- Job: one half of the flat aft bottom of a small planing boat. Two are needed per boat, 20 a year.
- Datum: centreline and transom. The bottom rises 14 degrees outward from the keel.
- Reaches from the transom to a bulkhead 2,000 mm ahead, and from the keel to a side plate at 647 mm.
- Leaves open a water intake 80 mm to each side: from 400 to 796 mm ahead at the keel, and from 324 to 757 at its edge.
- Leaves open a jet tunnel 141 mm to each side, over the last 200 mm.
- M6 screws pass for a grille (104 mm out; 340, 555 and 770 ahead) and a ride plate (166 out; 50, 115 and 180 ahead).
- Supports inside: keel, engine bearer at 230 mm, stringer at 440.
- Load: slams of 20 kPa. Salt water outside, bilge water inside.

The widest strip without support lies between keel and bearer, about 235 mm along the slope. Held at both edges under 20 kPa, its stress is 0.5 x 0.02 x 235²/t². That gives 35 MPa at 4 mm and 61 at 3 mm. Beside a weld 5052 softens and may yield from about 65 MPa, so I take 4 mm.

5052 stands salt water and welds well. Each half stays flat, with the seam on the keel. One wide sheet folded there would need a 2 m bend through the cut-outs.

The laser cuts the outline, both openings and six 6.6 mm holes in one pass. The intake's ends run askew because its sloping roof and floor meet a V-shaped bottom. The same blank, turned over, makes the other side. It is painted after welding, when the seams are closed.

The model, in build123d:

```python
"""Bottom plate, the port half, drawn flat with its wet side up: x runs ahead from the transom, and the plate lies toward -y from the keel at y = 0."""

from math import cos, radians, sin
from build123d import *

T_BOTTOM = 4
CLEAR = {3: 3.4, 4: 4.5, 5: 5.5, 6: 6.6, 8: 9, 10: 11, 16: 17.5}
KEEL_Z, DEADRISE, SIDE_X = 8, 14, 647
BULKHEAD_Y = -2000
JET_Z = KEEL_Z + 130
PUMP_Y = -200
PUMP_PLATE_T = 25
TUNNEL_W = 282
RIDE_SCREW_X = 166
RIDE_SCREW_YS = (-180, -115, -50)
DUCT = 160
RAMP_KNEE_Y = -375
RAMP_ANGLE = 27
LIP_Y = -400
GRILLE_SCREW_X = 104
GRILLE_SCREW_YS = (-770, -555, -340)
X, Y, Z = Vector(1, 0, 0), Vector(0, 1, 0), Vector(0, 0, 1)


def sind(angle):
    return sin(radians(angle))


def cosd(angle):
    return cos(radians(angle))


def buttock(x):
    """The plane at x, seen from port: its own x is the boat's y, its own y the boat's z."""
    return Plane.YZ.offset(x)


def station(y):
    """The plane at y, seen from ahead: its own x is the boat's x, its own y the boat's z."""
    return Plane.XZ.offset(-y)


def facing(a, b, c, outward):
    """The plane through three points, with its own x from a to b."""
    normal = (b - a).cross(c - a)
    return Plane(a, x_dir=b - a, z_dir=normal if normal.dot(outward) > 0 else -normal)


def meet(a, b, c):
    """The point that three planes share."""
    normals = [p.z_dir for p in (a, b, c)]
    terms = [normals[(k + 1) % 3].cross(normals[(k + 2) % 3]) * p.z_dir.dot(p.origin) for k, p in enumerate((a, b, c))]
    return (terms[0] + terms[1] + terms[2]) / normals[0].dot(normals[1].cross(normals[2]))


def over(plane, x, y):
    """The point of a sloping plane that lies plumb over x, y."""
    return meet(plane, buttock(x), station(y))


def flat(plane, *points):
    """Points in a plane's own x and y."""
    return [((p - plane.origin).dot(plane.x_dir), (p - plane.origin).dot(plane.y_dir)) for p in points]


def holes(diameter, points):
    """Round holes in the sketch at hand."""
    with Locations(*points):
        Circle(diameter / 2, mode=Mode.SUBTRACT)


BOTTOM = Plane((0, 0, KEEL_Z), x_dir=-Y, z_dir=(sind(DEADRISE), 0, -cosd(DEADRISE)))
DUCT_Y = PUMP_Y - PUMP_PLATE_T
RAMP = Plane((0, RAMP_KNEE_Y, JET_Z + DUCT / 2), x_dir=X, z_dir=(0, -sind(RAMP_ANGLE), cosd(RAMP_ANGLE)))
RAMP_FOOT = [meet(BOTTOM, RAMP.offset(T_BOTTOM), buttock(x)) for x in (0, DUCT / 2)]
LIP = facing(Vector(0, LIP_Y, KEEL_Z), Vector(1, LIP_Y, KEEL_Z), Vector(0, DUCT_Y, JET_Z - DUCT / 2 - T_BOTTOM), Z)
RIDE_HOLES = flat(BOTTOM, *(over(BOTTOM, RIDE_SCREW_X, y) for y in RIDE_SCREW_YS))
GRILLE_HOLES = flat(BOTTOM, *(over(BOTTOM, GRILLE_SCREW_X, y) for y in GRILLE_SCREW_YS))

corners = [over(BOTTOM, 0, BULKHEAD_Y), *RAMP_FOOT, meet(BOTTOM, LIP, buttock(DUCT / 2)), over(BOTTOM, 0, LIP_Y), over(BOTTOM, 0, PUMP_Y),
           over(BOTTOM, TUNNEL_W / 2, PUMP_Y), over(BOTTOM, TUNNEL_W / 2, 0), over(BOTTOM, SIDE_X, 0), over(BOTTOM, SIDE_X, BULKHEAD_Y)]
with BuildPart() as plate:
    with BuildSketch():
        Polygon(*flat(BOTTOM, *corners), align=None)
        holes(CLEAR[6], RIDE_HOLES + GRILLE_HOLES)
    extrude(amount=T_BOTTOM)

result = plate.part
```
